Two of these drive a small indoor robot, which makes 200 a year. Each sits directly on a hobby servo. Datum: the wheel's mid-plane on its axis; "inboard" is toward the servo.

Requirements:
- Rolling diameter 28 mm on a bought rubber O-ring, bore 21, cord 2.5, centred on the mid-plane.
- Driven by the servo's cross-shaped horn: four arms reaching 10 mm, hub 7.2 across, arm tips 4.2 wide, 1.5 thick. The horn's outer face lies 0.2 inboard of the mid-plane.
- The servo's output takes a 2 mm screw on the axis, driven from outside.
- The servo's fixed collar ends 4.4 inboard.
- Loads: 3.4 N of weight, 0.13 N m at stall.

The horn already carries the servo's fine spline, so the wheel only has to hold the horn. A cross-shaped pocket, 0.2 mm larger all round and 1.6 deep, takes it from the inboard face. At stall each of the four arms presses on the pocket with about 130/(4 x 8) = 4 N. A 2 mm web remains outside it, with a 2.3 mm hole for the screw.

The disc is 3.6 thick and 24.4 across. Its round groove has a floor diameter of 23, so the O-ring is stretched by 2/21, or 9.5%, and stays put. Stretching thins the cord to about 2.4, so the tyre measures 27.8. Between pocket and groove 1.3 mm of rim is left.

PLA is printed on the outer face with the pocket up. Layers of 0.1 mm shape the shallow groove well enough to seat the cord.

The part in CadQuery (millimetres):

```python
"""Wheel. Origin: the middle of the tyre; the pocket for the servo's cross horn opens toward -z."""

import cadquery as cq

PUSH_FIT = 0.2  # a side, round what is glued or screwed in
WHEEL_Z = 14
SERVO_X = 25.8  # from the robot's middle to the underside of the servo's ears; WHEEL_X starts there too
TYRE_CORD = 2.5
TYRE_BORE = 2 * (WHEEL_Z - TYRE_CORD)
WHEEL_X, WHEEL_T, WHEEL_D = 41, 3.6, 24.4
CLEAR_D = 2.3
SERVO_UP = 6.8
COLLAR_H = 4
SPLINE_H = 3
SPLINE_TOP = SERVO_UP + COLLAR_H + SPLINE_H
HORN_HUB_D = 7.2
HORN_TIP_D = 4.2
CROSS_HORN = (10, 2)
HORN_TOP = SPLINE_TOP + 1.2


def horn_outline(reach, bars, grow=0):
    tip = reach - HORN_TIP_D / 2
    root, end = HORN_HUB_D * 0.4 + grow, HORN_TIP_D / 2 + grow
    bar = [(0, -root), (tip, -end), (tip, end), (0, root), (-tip, end), (-tip, -end), (0, -root)]
    outline = cq.Sketch().circle(HORN_HUB_D / 2 + grow)
    for i in range(bars):
        outline = outline.polygon(bar, angle=180 * i / bars)
    return outline.parray(tip, 0, 360, 2 * bars).circle(end).reset().clean()


floor = SERVO_X + HORN_TOP - WHEEL_X
groove = (
    cq.Workplane("XZ")
    .moveTo((TYRE_BORE + TYRE_CORD) / 2, 0)
    .circle(TYRE_CORD / 2)
    .revolve(360, (0, 0, 0), (0, 1, 0))
)
pocket = (
    cq.Workplane("XY", origin=(0, 0, floor))
    .placeSketch(horn_outline(*CROSS_HORN, PUSH_FIT))
    .extrude(-WHEEL_T)
)
wheel = (
    cq.Workplane("XY", origin=(0, 0, -WHEEL_T / 2))
    .circle(WHEEL_D / 2)
    .circle(CLEAR_D / 2)
    .extrude(WHEEL_T)
    .cut(groove)
    .cut(pocket)
)

result = wheel
```
